Each landing leg of a small aircraft is a hollow taper, open on its inner face, and needs that opening closed over its lower part. Measured up from the foot's tip, the opening is 4.5 mm wide at 1.7 mm, 6.6 mm at 3 mm and 8.5 mm at 18.5 mm. A post with a 1.1 mm pilot hole stands in the hollow 7 mm up, its end 2.2 mm below the inner face. Some legs hold a flat antenna or a compass strip, 3.6 mm wide and up to 1.2 mm thick, stuck to the far wall with its lead going upward. That wall lies 5.5 mm below the inner face at 18.5 mm up. The leg folds flat under the arm with 0.3 mm to spare, so nothing may stand proud. The closure carries no load except knocks and must come off for repair. 240,000 a year.

A removable closure with one post to hold it means one small screw and a plate that drops into the opening. I mould it in PC-ABS, 1.1 mm thick, following the leg's taper with 0.1 mm of gap all round.

Folding leaves only 0.3 mm, so the screw must be sunk. A 5.1 mm boss on the back reaches down to the post. In it a recess 3 mm wide and 1.2 mm deep takes the 1.15 mm head and leaves 1 mm of plastic under it. The boss also sets the cap flush, since it lands on the post and not on the leg's edge.

The upper end slopes 3 mm into the hollow over 5 mm of height. It stops about 1.4 mm short of the far wall, which lets the 1.2 mm strip go by. Cavity and core part along this ramp, so the tool needs no slide.

CAD program (CadQuery, mm):

```python
"""Leg cap. The foot's tip is at z = -31, the leg's inner face at x = 7.6, and x runs into the hollow."""

import cadquery as cq

DRAFT = 0.8
SMALL_CLEAR = 1.6
SMALL_HEAD = 3
ARM_Z = 31
ARM_COVER_WALL = 1.1
LEG_ROWS = [(-ARM_Z, 13.1, 3.3, 1.6), (-28, 13.6, 4.3, 2.2), (-1, 14.5, 6, 3.2), (7.3, 13.1, 5.6, 3)]
LEG_INNER = 7.6
LEG_WALL = 1
SOLE_RISE = 0.7  # the leg's sole lies this much higher at the inner face than at the foot's tip
LEG_CAP_TOP, LEG_CAP_RAMP, LEG_SCREW_Z, LEG_SCREW_SEAT = -17.5, (3, 5), -24, 8.8


def leg_solid(inset=0, past=0):
    """The leg's taper; with an inset the hollow in it, which runs past its open inner face."""
    sections = []
    for k, (z, out, half, flat) in enumerate(LEG_ROWS):
        sole, top, inner = k == 0, k == len(LEG_ROWS) - 1, LEG_INNER - past
        z += (SOLE_RISE + inset) * sole - inset * top
        lean = (0.2 if inset else -SOLE_RISE) * sole - 0.5 * top  # draft on the sole and the top
        side = [
            (inner, half - inset + 0.1 * past),
            (out - 2.4 - 0.4 * inset, half - inset - 0.4),
            (out - inset, flat - 0.4 * inset),
        ]
        points = [
            cq.Vector(x, s * y, z + lean * (x - LEG_INNER) / (out - LEG_INNER))
            for s in (-1, 1)
            for x, y in side[::-s]
        ]
        sections.append(cq.Wire.makePolygon(points, close=True))
    return cq.Solid.makeLoft(sections, True)


def screw_plane(x):
    """The plane across the screw's axis at x."""
    return cq.Workplane("YZ", origin=(x, 0, LEG_SCREW_Z))


# its top slopes into the leg's hollow
(run, rise), back = LEG_CAP_RAMP, LEG_INNER + ARM_COVER_WALL
profile = (
    cq.Workplane("XZ")
    .polyline([
        (LEG_INNER, -ARM_Z),
        (back, -ARM_Z),
        (back, LEG_CAP_TOP - 0.3),
        (back + run, LEG_CAP_TOP + rise - 0.3),
        (LEG_INNER + run, LEG_CAP_TOP + rise),
        (LEG_INNER, LEG_CAP_TOP),
    ])
    .close()
    .extrude(10, both=True)
)

boss_start = LEG_INNER + 0.5
boss = screw_plane(boss_start).circle((SMALL_HEAD + 2.1) / 2).extrude(LEG_SCREW_SEAT + 1 - boss_start, taper=DRAFT)
head = screw_plane(LEG_INNER - 1).circle(SMALL_HEAD / 2).extrude(LEG_SCREW_SEAT - LEG_INNER + 1)
shank = screw_plane(LEG_INNER).circle(SMALL_CLEAR / 2).extrude(12 - LEG_INNER)

cap = (
    cq.Workplane(obj=leg_solid(LEG_WALL + 0.1, 1))
    .intersect(profile)
    .union(boss)
    .cut(head)
    .cut(shank)
)

result = cap
```
